The driver's controls sit on a panel that closes a shallow electronics box in his console. I need the panel.

The origin is the middle of the box's window, with x along it and y toward the driver. The window is 296 × 92. Round it is a flat steel top with M4 threads at x ±55 and ±160, each at y ±55, and at x ±160, y 0. A soft 2 mm gasket lies between. The top is free from x -191 to 187 and from y -78 to 66.

Fit three finger levers (heads 38 across), a stop button (40), a key switch (30) and three lamps (28). All have 22 mm threaded necks, 14 long, and nuts 27 across flats, which must fit within the window. The driver wears wet gloves and must find the stop button without looking. Rain and salt spray reach the panel. We build 60 a year.

A flat plate with holes is all this needs, so it is laser cut from 2 mm S235 and painted. That leaves ample neck length for gasket seal and nut, and ten screws at no more than 110 mm apart press the gasket evenly.

At 336 × 124 mm with 5 mm corners, the panel overlaps the window by 20 mm at the ends and 16 mm along the sides.

Levers and stop button share the row nearest the driver, at y 22. The levers are at x -105, -45 and 30; the wider step sets the third apart by feel. The stop button is at x 118, with 49 mm of free panel between its head and the nearest lever's. Lamps and key switch lie behind, at y -24, where a hand on the levers doesn't touch them.

Control holes are 22.4 mm and screw holes 4.5 mm. Every nut stays inside the window.

The model, in build123d:

```python
"""Instrument panel."""

from build123d import *

SIDES = (-1, 1)  # along y: away from the driver, toward him
CLEARANCE = {4: 4.5, 6: 6.6, 8: 9, 10: 11, 12: 13.5, 16: 17.5, 20: 22}  # holes for metric screws
SHEET_T = 2
PANEL = (336, 124)
CONTROL_D, CONTROL_ROWS, LEVER_X, LAMP_X, SWITCH_X = 22, (22, -24), (-105, -45, 30), (-100, -50, 0), 118  # the driver's row first
PANEL_SCREW_X = (-160, -55, 55, 160)
PANEL_SCREW_Y = 55


def rectangle(length, width, radius=0):
    with BuildSketch() as outline:
        RectangleRounded(length, width, radius) if radius else Rectangle(length, width)
    return outline.sketch


def plate(outline, thickness, holes=()):
    """A flat piece about its middle plane, with holes (x, y, d)."""
    with BuildPart() as flat:
        extrude(outline, amount=thickness / 2, both=True)
        for x, y, d in holes:
            with Locations((x, y, 0)):
                Hole(d / 2)
    return flat.part


PANEL_SCREWS = [(x, side * PANEL_SCREW_Y) for x in PANEL_SCREW_X for side in SIDES] + [(x, 0) for x in PANEL_SCREW_X[::3]]
LEVERS, LAMPS = [(x, CONTROL_ROWS[0]) for x in LEVER_X], [(x, CONTROL_ROWS[1]) for x in LAMP_X]
STOP, KEY = [(SWITCH_X, y) for y in CONTROL_ROWS]
CONTROLS = [*LEVERS, KEY, STOP, *LAMPS]

holes = [(x, y, CONTROL_D + 0.4) for x, y in CONTROLS] + [(x, y, CLEARANCE[4]) for x, y in PANEL_SCREWS]

result = plate(rectangle(*PANEL, 5), SHEET_T, holes)
```
